The foot joins a six-axis welding arm to its mounting plate. 150 a year. Heights are from the sole, angles about the vertical axis.
- Plate: four M8 threads on a 170 mm circle, from 45°; two fixed 6 mm pins on 184 mm, at 38.5° and 218.5°, 16 mm proud.
- Arm: a spigot of 115.95 mm comes down to 85.5 mm. It has twelve radial M5 threads 9.1 mm above its tip, from 15°, and a 4 mm clocking dowel at 270°, 9 mm above the tip.
- A cover band, 18 mm wide and 1.5 mm thick, must lie flush with the arm's 128 mm body.
- Supply socket at 180°, 36 mm high: 21.7 mm body, 35 mm square flange, M3 screws on a 27 mm square.
- An earth screw, M4, inside; cables rise through the middle.
- Tilting moment 500 N m. Dust and hosing, IP66.
- At most 220 mm across.

The foot must spread a 128 mm body onto a 170 mm screw circle and stay hollow. A cone does both, and at 150 a year a sand casting in A356 with one core gives it cheaply. Seats and faces are then turned and milled.

The sole is 196 mm across and 20 mm thick under the screws. Four pockets cut into the cone give the screw heads and a key room within that outline. One pin gets a 6.03 mm hole, the other a slot 8 mm long that points to it, so an error in their spacing cannot bind.

At the top a sleeve of 125 mm, bored 116 mm, takes the spigot, which stops on a shoulder at 85.5 mm. The outside leaves 1.5 mm for the band. A flat pad on the cone carries the socket. O-ring grooves in the sole, the pad and the sleeve's shoulder keep water out. The earth screw sits in a pocket 9 mm high, open to the bore and inside the sole's seal.

The model, in CadQuery:

```python
"""Foot."""

import math
import cadquery as cq

SHOULDER_HEIGHT = 197
GRIP = 0.01  # of a k5 bearing seat or an m6 dowel
CLOSE = 0.01  # H6 on h5: the pilots and bearing bores that centre a wave generator, and a dowel's free end
EDGE = 0.4  # lead-in chamfer
PITCH = {3: 0.5, 4: 0.7}
CLEAR = {5: 5.5, 8: 9}
SINK = 2.24  # ISO 10642 head, in diameters
BAND = 1.5
CORD_GROOVE = (2, 1.2)
KEY_ANGLE = 270
LARGE_D, SPIGOT = 128, 116
RADIAL, RADIALS = 5, 12
KEY = (4, 10)
SLEEVE = LARGE_D - 2 * BAND
COLLAR, SEAM_RING = SPIGOT - 10, SPIGOT - 8
GROOVE = SEAM_RING + 0.4  # the O-ring is stretched over the groove's inner wall, and stays there upside down
NEXT_BAND, SHOULDER_FACE = 18, 117.5
WAIST_SHORTER = 6  # the first joint has the shoulder's drive in a shorter housing
WAIST_FACE = SHOULDER_FACE - WAIST_SHORTER
FOOT_D, FOOT_RIM, FOOT_CIRCLE = 196, 20, 170
FOOT_HIGH = SHOULDER_HEIGHT - WAIST_FACE
FOOT_MOUTH = 116
FOOT_SEAL, FOOT_GROOVE = (150, 2.5), (3.4, 2)  # the O-ring in the sole, and its groove's width and depth
POCKET_R, POCKET_FLARE = 12, 28
FOOT_PINS, FOOT_PIN_CIRCLE = (38.5, 218.5), 184
FOOT_SLOT = (8, 6.03)  # the first pin stands in a slot that points to the second, and that in a hole as wide
PAD_X, PAD_WIDE, PAD_TOP, SOCKET_Z, SOCKET_BORE, SOCKET_HOLES = -94, 42, 57, 36, 22, 27
PAD_SPREAD = 0.7
PAD_BLEND = 3
SOCKET_RING = 25
SOCKET_GROOVE = SOCKET_RING + 0.4
EARTH_AT = 64.5
EARTH_POCKET = (16, 9)


def polar(r, angle, z=0):
    return (r * math.cos(math.radians(angle)), r * math.sin(math.radians(angle)), z)


def spaced(count):
    return [180 / count + k * 360 / count for k in range(count)]


def spin(points):
    """Revolves an outline of (diameter, z) about the z axis."""
    outline = cq.Workplane("XZ").polyline([(d / 2, z) for d, z in points]).close()
    return outline.revolve(360, (0, 0, 0), (0, 1, 0))


def annulus(bore, d, z0, z1):
    return cq.Workplane("XY", origin=(0, 0, z0)).circle(d / 2).circle(bore / 2).extrude(z1 - z0)


def tapped(d, grip):
    """A blind thread, upward from the origin, for a screw that goes grip deep."""
    thread = math.ceil(round(2 * (grip + 1.5 * PITCH[d]), 3)) / 2
    depth = thread + math.ceil(4 * PITCH[d]) / 2
    core = d - PITCH[d]
    return spin([(0, 0), (d, 0), (d, thread), (core, thread), (core, depth), (0, depth + 0.3 * core)])


def sleeve_hole(z):
    """A countersunk hole through the sleeve, on the x axis."""
    d, depth, sink = CLEAR[RADIAL], (SLEEVE - SPIGOT) / 2 + 0.5, SINK * RADIAL + 0.6
    hole = spin([(0, -0.5), (sink + 1, -0.5), (d, (sink - d) / 2), (d, depth), (0, depth)])
    return hole.rotate((0, 0, 0), (0, 1, 0), -90).translate((SLEEVE / 2, 0, z))


def foot_pocket():
    """A screw's pocket, which widens toward the rim."""
    x, y, _ = polar(POCKET_R, 90 + POCKET_FLARE)
    dx, dy, _ = polar(40, POCKET_FLARE)
    return (
        cq.Workplane("XY", origin=(FOOT_CIRCLE / 2, 0, FOOT_RIM))
        .moveTo(x, y)
        .threePointArc((-POCKET_R, 0), (x, -y))
        .lineTo(x + dx, -y - dy)
        .lineTo(x + dx, y + dy)
        .close()
        .extrude(FOOT_HIGH)
    )


def pad_section(x, wide, top):
    lean = (top - FOOT_RIM) / 20
    low = FOOT_RIM - 1
    return (
        cq.Sketch()
        .polygon([(-wide / 2, low), (wide / 2, low), (wide / 2 - lean, top), (lean - wide / 2, top), (-wide / 2, low)])
        .vertices(">Y")
        .fillet(PAD_BLEND)
        .moved(cq.Location(cq.Vector(0, 0, x)))
    )


def socket_pad(stock=0):
    """The wedge on the foot's cone that carries the socket."""
    return cq.Workplane("YZ").placeSketch(
        pad_section(PAD_X - stock, PAD_WIDE - PAD_SPREAD * stock, PAD_TOP - stock / 2),
        pad_section(PAD_X + 35, PAD_WIDE + PAD_SPREAD * 35, PAD_TOP + 35 / 2),
    ).loft()


def make_foot():
    end = FOOT_HIGH + NEXT_BAND

    outside = [(FOOT_D - 2 * EDGE, 0), (FOOT_D, EDGE), (FOOT_D, FOOT_RIM), (LARGE_D, FOOT_HIGH), (SLEEVE, FOOT_HIGH), (SLEEVE, end)]
    inside = [(FOOT_MOUTH, 0), (COLLAR, FOOT_HIGH - 5), (COLLAR, FOOT_HIGH), (SPIGOT, FOOT_HIGH), (SPIGOT, end - EDGE), (SPIGOT + 2 * EDGE, end)]
    foot = spin([(0, 0), *outside, (0, end)]).union(socket_pad(1))
    foot = foot.cut(cq.Workplane("YZ", origin=(PAD_X, 0, 0)).rect(300, 300).extrude(-10))
    foot = foot.cut(spin([(0, 0), *inside, (inside[-1][0], end + 1), (0, end + 1)]))

    for angle in spaced(4):
        foot = foot.cut(foot_pocket().rotate((0, 0, 0), (0, 0, 1), angle))
    foot = foot.cut(annulus(sum(FOOT_SEAL) - FOOT_GROOVE[0], sum(FOOT_SEAL) + FOOT_GROOVE[0], 0, FOOT_GROOVE[1]))

    # The earth pocket runs into the bore
    wide, deep = EARTH_POCKET
    foot = foot.cut(cq.Workplane("XY").center(0, EARTH_AT + wide / 2 - 30).slot2D(60, wide, 90).extrude(deep))

    socket = cq.Workplane("YZ", origin=(PAD_X, 0, SOCKET_Z))
    foot = foot.cut(socket.circle(SOCKET_GROOVE / 2 + CORD_GROOVE[0]).circle(SOCKET_GROOVE / 2).extrude(CORD_GROOVE[1]))

    x, y, _ = polar(FOOT_PIN_CIRCLE / 2, FOOT_PINS[0])
    foot = foot.cut(cq.Workplane("XY").center(x, y).slot2D(*FOOT_SLOT, FOOT_PINS[0]).extrude(FOOT_RIM))

    # The O-ring's groove and the dowel's notch
    foot = foot.cut(annulus(GROOVE, GROOVE + 2 * CORD_GROOVE[0], FOOT_HIGH - CORD_GROOVE[1], FOOT_HIGH))
    notch, notch_deep = KEY[0] + GRIP + CLOSE, (NEXT_BAND + KEY[0]) / 2 + 0.5
    foot = foot.cut(
        cq.Workplane("XY", origin=(0, 0, end))
        .center(*polar(SPIGOT / 2, KEY_ANGLE)[:2])
        .rect(notch, LARGE_D - SPIGOT)
        .extrude(-notch_deep)
    )

    # Screw holes and the second pin's hole
    foot = foot.cut(cq.Workplane("XY").polarArray(FOOT_CIRCLE / 2, 45, 360, 4).circle(CLEAR[8] / 2).extrude(FOOT_RIM))
    x, y, _ = polar(FOOT_PIN_CIRCLE / 2, FOOT_PINS[1])
    foot = foot.cut(cq.Workplane("XY").center(x, y).circle(FOOT_SLOT[1] / 2).extrude(FOOT_RIM))

    # The socket's bore and threads
    foot = foot.cut(cq.Workplane("YZ", origin=(PAD_X, 0, SOCKET_Z)).circle(SOCKET_BORE / 2).extrude(40))
    thread = tapped(3, 5).rotate((0, 0, 0), (0, 1, 0), 90)
    for a in (-1, 1):
        for b in (-1, 1):
            foot = foot.cut(thread.translate((PAD_X, a * SOCKET_HOLES / 2, SOCKET_Z + b * SOCKET_HOLES / 2)))

    foot = foot.cut(tapped(4, 8).translate((0, EARTH_AT, EARTH_POCKET[1])))

    hole = sleeve_hole(FOOT_HIGH + NEXT_BAND / 2)
    for angle in spaced(RADIALS):
        foot = foot.cut(hole.rotate((0, 0, 0), (0, 0, 1), angle))
    return foot


result = make_foot()
```
